A rocking sleeve in a pool cleaner must draw a nylon drum round on one stroke and slip back on the other; this piece joins them, 30,000 a year. Along their common axis, from the vane's middle, the sleeve is 10.5 mm round up to 33.9 mm and then a hexagon 9 mm across flats up to 38 mm; a wall stands at 32.5 mm. The drum's face at 36.9 mm has 24 saw teeth, 0.9 mm deep, between radii of 10.4 and 15.4 mm, their driving sides leaning 20 degrees, and a 14.7 mm bore that is 1.7 mm deep. Each stroke is 26 degrees, and each driving one must gain 15, against 0.045 N m, but the drive must let go below 0.2 N m if the gears jam, and it all runs in sandy water.

Springs and loose pawls would rust or get lost, so the pawls are part of one acetal moulding. Three flat leaves, 1.2 mm thick and 4 mm wide, run 92 degrees round the hub. They lift along the axis, so clicking over a tooth costs no part of the stroke.

The hooks are moulded 0.7 mm deeper than the tooth roots, which keeps them pressed in. With the 0.9 mm tooth they bend 1.6 mm. Taken as a straight 20.7 mm beam that is about 18 MPa, under a third of acetal's strength; their life is to be tested. Their driving sides lean 20 degrees like the drum's teeth, so they ride out under overload; I expect 0.08 to 0.16 N m, to be tested.

The hub's end enters the drum by 1.1 mm and centres it. The stepped bore, round and then hexagonal, fits the sleeve one way round only. Fillets of 1.2 mm ease the roots of the spokes.

The part in CadQuery (millimetres):

```python
"""Clutch. A hub with long flat pawls, drawn as moulded, whose hooks draw the drum round on one stroke and click back on the other.
Its stepped bore takes the sleeve one way round only; its end is piloted in the drum, and a jig clocks it by the spokes."""

import math
import cadquery as cq

PLAY = 0.2  # running clearance of moulded pieces, on the diameter for shafts
JOURNAL_D = 10.5
KEY_AF = 9
DRUM_Y = (36.9, 40)
NOTCH_DEPTH = 0.9
NOTCH_SLOPE = 20
NOTCH_LAND = 1.8
PAWL_R, PAWL_T, PAWL_Y, PAWLS = (10.9, 14.9), 1.2, 35.1, 3
PAWL_SPAN, PAWL_HEEL, SPOKE_W, PAWL_BLEND = 92, 11, 4.2, 1.2  # degrees from hook to spoke and behind the hook
CLUTCH_HUB_R, CLUTCH_Y, KEY_Y = 7.2, (32.65, 38), 33.9  # the hexagon starts at KEY_Y
PAWL_PRELOAD = 0.7


def tan(degrees):
    return math.tan(math.radians(degrees))


def around(radius, degrees):
    return (radius * math.cos(math.radians(degrees)), radius * math.sin(math.radians(degrees)))


def wedge(radii, profile):
    """A tooth, or a gap between teeth, on a face: its profile of (degrees, z) runs out between two radii."""
    wires = [cq.Wire.makePolygon([cq.Vector(r, r * tan(a), z) for a, z in profile], close=True) for r in radii]
    return cq.Workplane(obj=cq.Solid.makeLoft(wires, True))


def slope_angle(height):
    """The degrees that the driving face of a face tooth leans over that height."""
    return math.degrees(height * tan(NOTCH_SLOPE) / (sum(PAWL_R) / 2))


def half(r):
    """Half the angle that a spoke fills."""
    return math.degrees(math.asin(SPOKE_W / 2 / r))


back, tip, mouth = PAWL_Y + PAWL_T, DRUM_Y[0] + NOTCH_DEPTH + PAWL_PRELOAD, JOURNAL_D / 2 + PLAY / 2
hub = CLUTCH_HUB_R - 0.1
inner, outer = PAWL_SPAN - half(PAWL_R[0]), PAWL_SPAN + half(PAWL_R[1])
corners = [around(r, PAWL_SPAN + side * half(r) + 360 * k / PAWLS) for k in range(PAWLS) for r, side in ((hub, 1), (hub, -1), (PAWL_R[0], -1))]
hook = wedge((PAWL_R[0] + 0.1, PAWL_R[1] - 0.3), [(0.5 - PAWL_HEEL, back), (-NOTCH_LAND, tip), (0, tip), (slope_angle(tip - back), back)])

# a pawl and its spoke, in one outline
pawl = (
    cq.Workplane("XY", origin=(0, 0, PAWL_Y))
    .moveTo(*around(PAWL_R[1], -PAWL_HEEL))
    .threePointArc(around(PAWL_R[1], (outer - PAWL_HEEL) / 2), around(PAWL_R[1], outer))
    .lineTo(*around(SPOKE_W / 2, PAWL_SPAN + 90))
    .lineTo(*around(SPOKE_W / 2, PAWL_SPAN - 90))
    .lineTo(*around(PAWL_R[0], inner))
    .threePointArc(around(PAWL_R[0], (inner - PAWL_HEEL) / 2), around(PAWL_R[0], -PAWL_HEEL))
    .close()
    .extrude(PAWL_T)
)
clutch = cq.Workplane("XY", origin=(0, 0, PAWL_Y)).circle(hub).extrude(PAWL_T)
for k in range(PAWLS):
    clutch = clutch.union(pawl.rotate((0, 0, 0), (0, 0, 1), 360 * k / PAWLS))
clutch = (
    clutch.edges("|Z")
    .filter(lambda e: any(math.dist(e.Center().toTuple()[:2], corner) < 0.01 for corner in corners))
    .fillet(PAWL_BLEND)
)
for k in range(PAWLS):
    clutch = clutch.union(hook.rotate((0, 0, 0), (0, 0, 1), 360 * k / PAWLS))

barrel = (
    cq.Workplane("XY", origin=(0, 0, CLUTCH_Y[0]))
    .circle(CLUTCH_HUB_R)
    .extrude(CLUTCH_Y[1] - CLUTCH_Y[0])
    .faces(">Z")
    .edges()
    .chamfer(0.3)
)
bore = (
    cq.Workplane("XZ")
    .polyline([(0, CLUTCH_Y[0]), (mouth + 0.4, CLUTCH_Y[0]), (mouth, CLUTCH_Y[0] + 0.4), (mouth, KEY_Y + PLAY), (KEY_AF / 2 - 0.2, KEY_Y + 0.9), (0, KEY_Y + 0.9)])
    .close()
    .revolve(360, (0, 0, 0), (0, 1, 0))
)
key = (
    cq.Workplane("XY", origin=(0, 0, CLUTCH_Y[0]))
    .polygon(6, 2 * (KEY_AF + 0.08) / math.sqrt(3))
    .extrude(CLUTCH_Y[1] - CLUTCH_Y[0])
)

result = clutch.union(barrel).cut(bore).cut(key)
```
